This piece carries a 0.3 kg motor drive in a cabinet and spreads about 20 W of heat from pads on its inner face; 6,000 a year. With x from the front, y up and z inward from its outer face, M4 screws hold it on its side at (13.5, 3) and (73.5, 147), or on its back at z 14.5, y 3 and 147, within 100 mm depth, 170 mm height and 30 mm width. Eight board posts need 4.2 mm holes at (19, 29), (19, 47.5), (65.5, 29), (65.5, 47.5), (19, 88), (71.5, 88), (21, 134) and (66, 134), and a cover, 132 mm high and reaching to x 84.3, is held from outside by countersunk 3 mm thread-forming screws with 5.5 mm heads at (11.5, 16), (11.5, 134), (80, 19) and (80, 131), which may not stand proud.

Mounting on side or back calls for two faces at right angles, with one section along the whole height. That is an extruded angle: 6063-T6 conducts heat well, and the square corner comes from the extrusion die. Lengths are sawn; slots, corners and holes are milled.

The long leg is 87.5 mm and the short one 25.5 mm, cut 150 mm high. The short leg's inner face is at x 85, 0.7 mm behind the cover, and the 0.5 mm radius in the inner corner starts at x 84.5, 0.2 mm behind the cover. On an 87 mm leg the radius starts at x 84, so the cover's square rim runs 0.3 mm onto it and is held about 0.1 mm off the plate.

Both legs are 2.5 mm thick. That takes the 6 mm countersinks, 1.3 mm deep, and sinks the screw heads just below the outer face. The plate weighs about 276 mm² × 150 mm × 2.7 g/cm³ = 112 g.

The M4 slots are 4.5 mm wide and open at the upper and lower edges, so the drive can rest on a lower screw that is already started while the upper one is driven in. Outer corners are rounded to 2.5 mm.

The model, in FreeCAD:

```python
"""Base plate."""

import FreeCAD as App
import Part
from FreeCAD import Vector

M3_CLEAR = 3.4
DRIVE_H, DRIVE_L, DRIVE_W, PLATE_T, PLATE_R = 150, 87.5, 25.5, 2.5, 2.5  # the inner corner's radius starts behind the cover's rim, at x 84.3
BEND_R = 0.5
DRIVE_MID = DRIVE_H / 2
SLOT_W, SLOT_H, SLOT_XS, FLANGE_SLOT_Z = 4.5, 5.2, (13.5, 73.5), 14.5  # open slots for M4
EDGE_NOTCH_Y, EDGE_NOTCH_W, EDGE_NOTCH_H = 58, 1.5, 1.5
CASE_SCREWS = [(x, DRIVE_MID + way * y) for x, y in ((11.5, 59), (80, 56)) for way in (-1, 1)]
CASE_SINK_D = 6
STANDOFF_D = 4.2
BUS_POSTS = [(x, y) for x in (19, 65.5) for y in (29, 47.5)]
BOARD_SCREWS = [(21, 134), (66, 134), (19, 88), (71.5, 88)]


def edges_at(shape, middles):
    """The edges of shape whose middles are at the given points."""
    return [e for e in shape.Edges if any((e.CenterOfMass - Vector(*p)).Length < 0.01 for p in middles)]


def slot(middle, across, depth):
    """A slot along y, SLOT_H to each side of middle, extruded by depth."""
    along = Vector(0, SLOT_H - SLOT_W / 2, 0)
    tip = Vector(0, SLOT_H, 0)
    side = across * (SLOT_W / 2)
    a, b = middle - along - side, middle + along - side
    c, d = middle + along + side, middle - along + side
    wire = Part.Wire([
        Part.LineSegment(a, b).toShape(),
        Part.Arc(b, middle + tip, c).toShape(),
        Part.LineSegment(c, d).toShape(),
        Part.Arc(d, middle - tip, a).toShape(),
    ])
    return Part.Face(wire).extrude(depth)


PLATE_SECTION = [(0, 0), (DRIVE_L, 0), (DRIVE_L, DRIVE_W), (DRIVE_L - PLATE_T, DRIVE_W), (DRIVE_L - PLATE_T, PLATE_T), (0, PLATE_T)]
PLATE_SLOTS = [(SLOT_XS[0], 0), (SLOT_XS[1], DRIVE_H)]

points = [Vector(x, 0, z) for x, z in PLATE_SECTION]
plate = Part.Face(Part.makePolygon(points + points[:1])).extrude(Vector(0, DRIVE_H, 0))
bends = [(DRIVE_L, DRIVE_MID, 0), (DRIVE_L - PLATE_T, DRIVE_MID, PLATE_T)]
plate = plate.makeFillet(BEND_R, edges_at(plate, bends))
corners = [(0, y, PLATE_T / 2) for y in (0, DRIVE_H)]
corners += [(DRIVE_L - PLATE_T / 2, y, DRIVE_W) for y in (0, DRIVE_H)]
plate = plate.makeFillet(PLATE_R, edges_at(plate, corners))

# two slots for mounting flat, two for mounting on the rear flange
cuts = [slot(Vector(x, y, 0), Vector(1, 0, 0), Vector(0, 0, PLATE_T)) for x, y in PLATE_SLOTS]
cuts += [slot(Vector(DRIVE_L, y, FLANGE_SLOT_Z), Vector(0, 0, 1), Vector(-PLATE_T, 0, 0)) for y in (0, DRIVE_H)]
for way in (-1, 1):
    corner = Vector(DRIVE_L - PLATE_T, DRIVE_MID + way * EDGE_NOTCH_Y - EDGE_NOTCH_W / 2, DRIVE_W - EDGE_NOTCH_H)
    cuts.append(Part.makeBox(PLATE_T, EDGE_NOTCH_W, 2 * EDGE_NOTCH_H, corner))
for x, y in BUS_POSTS + BOARD_SCREWS:
    cuts.append(Part.makeCylinder(STANDOFF_D / 2, PLATE_T, Vector(x, y, 0)))
for x, y in CASE_SCREWS:
    cuts.append(Part.makeCylinder(M3_CLEAR / 2, PLATE_T, Vector(x, y, 0)))
    cuts.append(Part.makeCone(CASE_SINK_D / 2, 0, CASE_SINK_D / 2, Vector(x, y, 0)))
for tool in cuts:
    plate = plate.cut(tool)

result = plate
Part.show(result)
```
